- Hangs a stepper motor behind an upright sheet-steel mast. The motor's shaft is a lead screw that points up and drives a small lift.
- Datum: the mast's rear face at the height of the motor's front face; y to the rear, z up.
- Motor: NEMA 17, 42.3 mm square, four M3 threads on a 31 mm square, centring boss 22 mm. Its axis is vertical at y 28, with the body below z 0.
- Mast: 3 mm thick, with two 4.5 mm holes at x ±13.5, z −26. Bolts go in from the front; once the motor hangs there, no tool reaches behind.
- Thrust on the screw: 60 N downwards in use, 120 N at most. Motor and screw add about 3 N.
- The lift's nut comes down to z 31.
- Rides on a moving carriage, indoors. Yearly need: 20.

The motor hangs under a level flange, and a leg runs down the mast between it and the motor. That calls for one bend in sheet steel: flange 49 mm, leg 38 mm, width 42 mm to match the motor.

At the 120 N peak the moment is 123 N × 28 mm = 3.4 N m. The weakest section is the leg across its two holes, 31.2 mm of metal. At 3 mm thick it sees about 74 MPa, which mild steel bears easily.

Between the leg and the motor only 3.9 mm remain, so a loose nut could not be held there. The leg has two 5.4 mm holes for M4 clinch nuts pressed in beforehand; the bolts then go in from the front alone.

In the flange, a 22.5 mm hole clears the centring boss and four 3.4 mm holes take the motor's screws. The free corners are rounded to 4 mm. Laser and press brake need no tooling, and powder coat finishes it.

CAD program (FreeCAD, mm):

```python
"""Lift motor bracket."""

import math

import FreeCAD as App
import Part
from FreeCAD import Vector

UP = Vector(0, 0, 1)
DOWN = Vector(0, 0, -1)
RIGHT = Vector(1, 0, 0)
BACK = Vector(0, 1, 0)
CLEAR = {2.9: 3.2, 3: 3.4, 3.5: 3.9, 4: 4.5, 4.2: 4.6, 4.8: 5.5, 5: 5.5, 6: 6.4}
CLINCH_HOLE = 5.4
THICK = 3
NEMA_HOLES = 31
NEMA_PILOT = 22
NEMA_SCREWS = [(u * NEMA_HOLES / 2, v * NEMA_HOLES / 2) for u in (-1, 1) for v in (-1, 1)]
BRACKET_W = 42
MAST_FACE = 83
MAST_BACK = MAST_FACE + THICK
LEAD_Y = 114
LIFT_MOTOR_Z = 108
LIFT_BRACKET_BOLTS = [(-13.5, 82), (13.5, 82)]


def angle_section(foot, leg, t, r):
    """A bent angle with its heel at the origin, the foot along x and the leg along y."""
    c = r + t
    inner = c - r * math.sqrt(0.5)
    outer = c - (r + t) * math.sqrt(0.5)
    foot_end = Part.makePolygon([Vector(c, 0, 0), Vector(foot, 0, 0), Vector(foot, t, 0), Vector(c, t, 0)])
    inner_bend = Part.Arc(Vector(c, t, 0), Vector(inner, inner, 0), Vector(t, c, 0)).toShape()
    leg_end = Part.makePolygon([Vector(t, c, 0), Vector(t, leg, 0), Vector(0, leg, 0), Vector(0, c, 0)])
    outer_bend = Part.Arc(Vector(0, c, 0), Vector(outer, outer, 0), Vector(c, 0, 0)).toShape()
    return Part.Face(Part.Wire(foot_end.Edges + [inner_bend] + leg_end.Edges + [outer_bend]))


def heel(origin, foot, leg):
    """The plane of an angle's section, from the ways in which its foot and leg point."""
    return App.Placement(origin, App.Rotation(foot, leg, foot.cross(leg), "XYZ"))


axis = LEAD_Y - MAST_BACK
section = angle_section(axis + BRACKET_W / 2, 38, THICK, THICK)
section.Placement = heel(Vector(-BRACKET_W / 2, 0, THICK), BACK, DOWN)
bracket = section.extrude(RIGHT * BRACKET_W)

# the free corners of the foot and the leg
corners = [
    e for e in bracket.Edges
    if abs(e.Length - THICK) < 0.01 and abs(abs(e.CenterOfMass.x) - BRACKET_W / 2) < 0.01
]
bracket = bracket.makeFillet(4, corners)

# NEMA 17 face
holes = [Part.makeCylinder(NEMA_PILOT / 2 + 0.25, THICK + 2, Vector(0, axis, -1), UP)]
for x, y in NEMA_SCREWS:
    holes.append(Part.makeCylinder(CLEAR[3] / 2, THICK + 2, Vector(x, axis + y, -1), UP))
for x, z in LIFT_BRACKET_BOLTS:
    holes.append(Part.makeCylinder(CLINCH_HOLE / 2, THICK + 2, Vector(x, -1, z - LIFT_MOTOR_Z), BACK))

result = bracket.cut(holes)
Part.show(result)
```
